At each end of a motor's stator, this part keeps the end turns of nine coils 2.5 mm off the iron on a 600 V supply; at one end it also carries a wiring board. Take the stator's face as z 0: its teeth are 5.5 mm wide, every 40° from 90°, round a 30 mm bore, with 1.3 mm holes at radius 22.7 at 90°, 210° and 330°, and the coils lie between radii 17 and 20.5, up to z 6.1. The board, 46.4 mm across and 1.6 thick, lies at z 10 with 1.6 mm holes at radius 21.5 on those same three angles, and flats 22.1 mm from the axis at 30°, 150° and 270°; a plug pushes it sideways with about 30 N. Both ends offer a room 47 mm across and 14 high, but at the end without the board a bearing hub 34 mm across reaches down to z 9; 24,000 parts a year are needed.

One moulding serves both ends, which saves a second mould; the board features simply stay unused at the far end. Glass-filled PBT, flame-rated V0, insulates and is stiff enough to wind on.

A 2.5 mm cap on each tooth gives the creepage, and a guard 6.5 mm high at the bore stops the turns slipping inward. Pegs locate the part on the sheets. Three posts carry the board at 10 mm. Their 1.5 mm studs take the plug's push. With 0.1 mm of play in the holes, one stud may take all 30 N: about 17 MPa in shear and, with the push 0.8 mm above its root, 30 × 0.8 / (π × 1.5³ / 32) = 72 MPa in bending. The plastic breaks at about 120 MPa, so even one stud holds.

Three hooks catch the flats by 0.4 mm. Each is about 1.1 mm thick and free over 8.6 mm, so snapping strains it by 1.5 × 1.1 × 0.4 / 8.6² = 0.9%. Their flanks lean 4°, so mould blades reaching through the slots shut off cleanly and no slides are needed.

The part in CadQuery (millimetres):

```python
"""End insulator. A ring with posts and hooks for the board, and a cap with a guard for each tooth."""

import math
import cadquery as cq

DRAFT = 1
TEETH = 9
TOOTH_W = 5.5
SLOT_IN = 16.4
PEG_R, PEG_D, PEG_L = 22.7, 1.2, 1.5  # pegs of the end insulators
RING_ID, RING_OD, RING_H, RING_DRAFT = 44.6, 46.8, 10, 0.6  # end insulator
SPOKE_T, GUARD_IN, GUARD_W, GUARD_H = 2.5, 15.2, 7.6, 6.5  # SPOKE_T is also the creepage from the end turns to the iron
POST_IN = 20.6
POST_W = 2.2
STUD_R = 21.5
STUD_D = 1.5
HOOK_W, HOOK_TIP, HOOK_H, BOARD_FLAT = 3.2, 21.7, 1.5, 22.1  # three hooks click over flats on the board's rim
HOOK_GAP_ARC, HOOK_GAP_FROM = 20, 3  # each stands in a gap of the ring
SHUT_OFF = 4  # the hooks' flanks lean by this, because the mould's halves shut on each other in line with them
COIL_IN = 17
BOARD_T = 1.6
HOOK_Z = RING_H + BOARD_T + 0.05


def tan(degrees):
    return math.tan(math.radians(degrees))


def polar(radius, degrees):
    return radius * math.cos(math.radians(degrees)), radius * math.sin(math.radians(degrees))


def revolved(*points, angle=360):
    """Half a section (radius, z), revolved about z."""
    return cq.Workplane("XZ").polyline(points).close().revolve(angle, (0, 0, 0), (0, 1, 0))


def turned(body, degrees):
    return body.rotate((0, 0, 0), (0, 0, 1), degrees)


TOOTH_ANGLES = [90 + 360 / TEETH * k for k in range(TEETH)]
SLOT_ANGLES = [a + 180 / TEETH for a in TOOTH_ANGLES]
PEGS = [polar(PEG_R, a) for a in TOOTH_ANGLES[::3]]
STUDS = [polar(STUD_R, a) for a in TOOTH_ANGLES[::3]]
HOOK_ANGLES = SLOT_ANGLES[1::3]


def tooth_cap(end):
    """The outline of a tooth along +x, as far as end."""
    half = [(GUARD_IN, GUARD_W / 2), (GUARD_IN + 0.5, GUARD_W / 2), (SLOT_IN + 0.1, TOOTH_W / 2), (end, TOOTH_W / 2)]
    return cq.Workplane("XY").polyline([(x, -y) for x, y in half] + half[::-1]).close()


inner, outer, catch, lean = RING_ID / 2, RING_OD / 2, HOOK_Z, tan(RING_DRAFT)
top = catch + HOOK_H

# a hook along +x, between its leaning flanks
foot = HOOK_W / 2 + top * tan(SHUT_OFF)
flanks = (
    cq.Workplane("YZ")
    .polyline([(foot, 0), (HOOK_W / 2, top), (-HOOK_W / 2, top), (-foot, 0)])
    .close()
    .extrude(RING_OD)
)
strip = revolved((inner, 0), (outer, 0), (outer - top * lean, top), (BOARD_FLAT + 0.4, top),
                 (HOOK_TIP + 0.02, catch + 0.4), (HOOK_TIP, catch), (inner - catch * lean, catch),
                 angle=HOOK_GAP_ARC)
hook = turned(strip, -HOOK_GAP_ARC / 2).intersect(flanks)

# a gap along +x, narrowing downwards from the top of the hooks
gap = (
    cq.Workplane(cq.Plane(origin=(0, 0, top), xDir=(1, 0, 0), normal=(0, 0, -1)))
    .polyline([
        polar(HOOK_TIP - 1, -HOOK_GAP_ARC / 2),
        polar(outer + 1, -HOOK_GAP_ARC / 2),
        polar(outer + 1, HOOK_GAP_ARC / 2),
        polar(HOOK_TIP - 1, HOOK_GAP_ARC / 2),
    ])
    .close()
    .extrude(top - HOOK_GAP_FROM, taper=RING_DRAFT)
)

insulator = revolved((inner, 0), (outer, 0), (outer - RING_H * lean, RING_H), (inner + RING_H * lean, RING_H))
for a in HOOK_ANGLES:
    insulator = insulator.cut(turned(gap, a))
for a in HOOK_ANGLES:
    insulator = insulator.union(turned(hook, a))

for end, height in ((inner + 0.4, SPOKE_T), (COIL_IN - 0.1, GUARD_H)):
    cap = tooth_cap(end).extrude(height, taper=DRAFT)
    for a in TOOTH_ANGLES:
        insulator = insulator.union(turned(cap, a))

post_end = inner + 0.6
post = (
    cq.Workplane("XY")
    .center((POST_IN + post_end) / 2, 0)
    .rect(post_end - POST_IN, POST_W)
    .extrude(RING_H, taper=RING_DRAFT)
)
for a in TOOTH_ANGLES[::3]:
    insulator = insulator.union(turned(post, a))

stud = revolved((0, 0), (STUD_D / 2, 0), (STUD_D / 2 - 0.02, BOARD_T),
                (STUD_D / 2 - 0.3, BOARD_T + 0.6), (0, BOARD_T + 0.6))
for x, y in STUDS:
    insulator = insulator.union(stud.translate((x, y, RING_H)))

peg = revolved((0, -PEG_L), (PEG_D / 2 - 0.1, -PEG_L), (PEG_D / 2, 0), (0, 0))
for x, y in PEGS:
    insulator = insulator.union(peg.translate((x, y, 0)))

result = insulator
```
